This is the outer wall round the lower body of an outdoor robot, 100 a year; x runs forward, y left, z up from the ground midway between the axles. Tyres of 250 mm stand at x ±234, z 125, out to y ±250, and come off sideways; frame faces at y ±291.5 take M4 screws at x −358, −234, 234 (z 264) and −94, 94, 366 (z 176), which share 150 N in a 3 g shock; the top ends at z 371, but from x 276, z 362 it meets a fender falling 19.5°, and below x 459, z 228 a 45° chin. It holds M16 sensors at z 263 (front y ±88, ±200; rear ±200), an M16 socket in a 70 mm wide nose slot (x 425, y 35, z 250), an M16 button (y −150, z 320) and an M22 switch (y 135, z 306) at the rear, where a 150 × 160 mm battery, centred at z 266 and with a 4 mm keel below it, passes a doorway.

The wall has to wrap the body, carry many panel parts and be welded to fender and chin. One strip of 2 mm 5052-H32 does this: it is laser cut flat with all its holes, bent at the nose slot and rolled to 80 mm radius at four corners. The strip's two ends form the sides of the slot. At 100 a year this needs no press tool.

The side walls' inner faces stand at y ±293, 1.5 mm off the frame, and the M4 screws get 5.5 mm holes; both take up the scatter of welding. The wheel arches have a radius of 132 mm and reach z 255, at least 5 mm clear of the tyre, so a wheel slides out with the wall in place. The doorway is 164 × 172 mm, with four holes for M4 clinch nuts beside it to hold the door.

The foot ends at z 162. Hands reach for it and for the arches, so the edges there are broken by 0.3 mm. Hands also reach in through the doorway to pull out the battery. Left square, as the laser leaves them, its edges could cut a hand, so both are broken by 0.3 mm all round too.

CAD program (CadQuery, mm):

```python
"""Lower wall."""

import math
import cadquery as cq

WHEELBASE = 468
AXLE_X = WHEELBASE / 2
CLINCH = {3: (4.2, 6.3, 1.5), 4: (5.4, 7.9, 2)}  # self-clinching nuts: hole, body, height
EDGE_BREAK = 0.3  # on cut edges that a hand meets, where a piece is too large to be tumbled
SKIN = 2
SHELL_HOLE = 5.5
CORNER_FRONT, CORNER_REAR, CORNER_Y = 276, -365, 215  # x where the fender starts; centres of the rear corners in x, and of all four in y
LOWER_R = 80
LOWER_Y = CORNER_Y + LOWER_R
NOSE_X = 459
SKIRT_Z = 162
SEAM_Z = 371
DECK_Z = 630
ARCH_R, ARCH_Z, ARCH_CORNER = 132, 123, 6
FENDER_Z, FENDER_SLOPE, CHIN_Z = 362, 19.5, 228
SLOT_W = 70
SLOT_BACK = 397
ARCH_SCREWS, SKIRT_SCREWS = [(-358, 264), (-AXLE_X, 264), (AXLE_X, 264)], [(-94, 176), (94, 176), (366, 176)]
SONAR_HOLE = 16.3
SONAR_Y = (-200, -88, 88, 200)
SONAR_NOSE_Z = 263
SONAR_REAR_Y = (-200, 200)
SOCKET_X, SOCKET_Z = 425, 250
BAY_W, BAY_H, BAY_Z, BAY_LAP = 164, 172, 266, (18, 12)  # rear opening for the battery, and its door's overlap
BAY_SCREWS = [(i * (BAY_W + BAY_LAP[0]) / 2, j * 65) for i in (-1, 1) for j in (-1, 1)]
RESET_Y, RESET_Z = -150, 320
MAIN_Y = 135
MAIN_Z = 306
REAR_X = CORNER_REAR - LOWER_R


def sheet(faces, thickness):
    """Sheet metal on one side of these faces, with its edges square as a laser leaves them."""
    plates = [face.thicken(thickness) for face in faces]
    return cq.Workplane(obj=plates[0].fuse(*plates[1:]).clean())


def fender_z(x):
    return FENDER_Z - (x - CORNER_FRONT) * math.tan(math.radians(FENDER_SLOPE))


def side_profile(points):
    """A prism across the whole robot over an outline in x and z."""
    return cq.Workplane("XZ").polyline(points).close().extrude(2 * LOWER_Y, both=True)


def both_sides(half):
    """A plan line from its left half, which runs from the front to the rear."""
    return [(x, -y) for x, y in half] + half[::-1]


def wheel_arches():
    """What is cut from the lower wall's foot."""
    dz = SKIRT_Z + ARCH_CORNER - ARCH_Z
    dx = math.sqrt((ARCH_R + ARCH_CORNER) ** 2 - dz ** 2)
    k = ARCH_R / (ARCH_R + ARCH_CORNER)
    arches = cq.Workplane("XZ").moveTo(-NOSE_X, -SKIRT_Z).lineTo(-NOSE_X, SKIRT_Z)
    for x in (-AXLE_X, AXLE_X):
        arches = (
            arches.lineTo(x - dx, SKIRT_Z)
            .tangentArcPoint((x - k * dx, ARCH_Z + k * dz), relative=False)
            .threePointArc((x, ARCH_Z + ARCH_R), (x + k * dx, ARCH_Z + k * dz))
            .tangentArcPoint((x + dx, SKIRT_Z), relative=False)
        )
    return arches.lineTo(NOSE_X, SKIRT_Z).lineTo(NOSE_X, -SKIRT_Z).close().extrude(LOWER_Y, both=True)


def bay_opening():
    return (
        cq.Workplane("YZ", origin=(REAR_X, 0, BAY_Z))
        .rect(BAY_W, BAY_H)
        .extrude(SKIN)
        .edges("|X")
        .fillet(5)
    )


def lower_wall_as_bent():
    chin_x = NOSE_X - (CHIN_Z - SKIRT_Z)
    half = [(SLOT_BACK, SLOT_W / 2), (NOSE_X, SLOT_W / 2), (NOSE_X, LOWER_Y), (REAR_X, LOWER_Y)]
    outline = side_profile([
        (REAR_X - 1, SKIRT_Z),
        (chin_x, SKIRT_Z),
        (NOSE_X + 1, CHIN_Z + 1),
        (NOSE_X + 1, fender_z(NOSE_X + 1)),
        (CORNER_FRONT, FENDER_Z),
        (CORNER_FRONT, SEAM_Z),
        (REAR_X - 1, SEAM_Z),
    ])
    body = (
        cq.Workplane("XY")
        .polyline(both_sides(half))
        .close()
        .extrude(DECK_Z)
        .edges("|Z and (>Y or <Y)")
        .fillet(LOWER_R)
        .edges("|Z")
        .edges(cq.selectors.BoxSelector((NOSE_X - 1, -SLOT_W / 2 - 1, 0), (NOSE_X + 1, SLOT_W / 2 + 1, DECK_Z)))
        .fillet(2 * SKIN)
        .intersect(outline)
    )
    wall = sheet(body.faces("|Y or %CYLINDER or >X or <X").vals(), -SKIN)

    screws = (
        cq.Workplane("XZ")
        .pushPoints(ARCH_SCREWS + SKIRT_SCREWS)
        .circle(SHELL_HOLE / 2)
        .extrude(LOWER_Y, both=True)
    )
    nose_sonars = (
        cq.Workplane("YZ", origin=(NOSE_X, 0, 0))
        .pushPoints([(y, SONAR_NOSE_Z) for y in SONAR_Y])
        .circle(SONAR_HOLE / 2)
        .extrude(-SKIN)
    )
    socket = (
        cq.Workplane("XZ", origin=(0, SLOT_W / 2, 0))
        .center(SOCKET_X, SOCKET_Z)
        .circle(16.3 / 2)  # M16 panel thread
        .extrude(-SKIN)
    )
    rear = cq.Workplane("YZ", origin=(REAR_X, 0, 0))
    rear_sonars = rear.pushPoints([(y, SONAR_NOSE_Z) for y in SONAR_REAR_Y]).circle(SONAR_HOLE / 2).extrude(SKIN)
    reset = rear.pushPoints([(RESET_Y, RESET_Z)]).circle(16.3 / 2).extrude(SKIN)  # M16 panel thread
    main_switch = rear.pushPoints([(MAIN_Y, MAIN_Z)]).circle(22.3 / 2).extrude(SKIN)  # M22 panel thread
    bay_screws = rear.pushPoints([(y, BAY_Z + z) for y, z in BAY_SCREWS]).circle(CLINCH[4][0] / 2).extrude(SKIN)

    for tool in (wheel_arches(), screws, nose_sonars, rear_sonars, socket, reset, main_switch, bay_opening(), bay_screws):
        wall = wall.cut(tool)
    return wall


def make_lower_wall():
    """Its foot, the wheel arches and the battery's doorway lie open to the hand: both their edges are broken."""
    as_cut = (
        cq.Workplane("XY", origin=((NOSE_X + REAR_X) / 2, 0, SKIRT_Z))
        .rect(NOSE_X - REAR_X, 2 * LOWER_Y)
        .extrude(SEAM_Z - SKIRT_Z)
        .edges("|Z")
        .fillet(LOWER_R)
        .faces("|Z")
        .shell(-SKIN)
        .cut(wheel_arches())
        .cut(bay_opening())
    )
    # all edges that stay below the seam, but for the short ones across the sheet
    skirt = (
        as_cut.edges()
        .filter(lambda e: e.Length() > SKIN + 0.1 and e.BoundingBox().zmax < SEAM_Z - 1)
        .chamfer(EDGE_BREAK)
    )
    return lower_wall_as_bent().cut(as_cut.cut(skirt))


result = make_lower_wall()
```
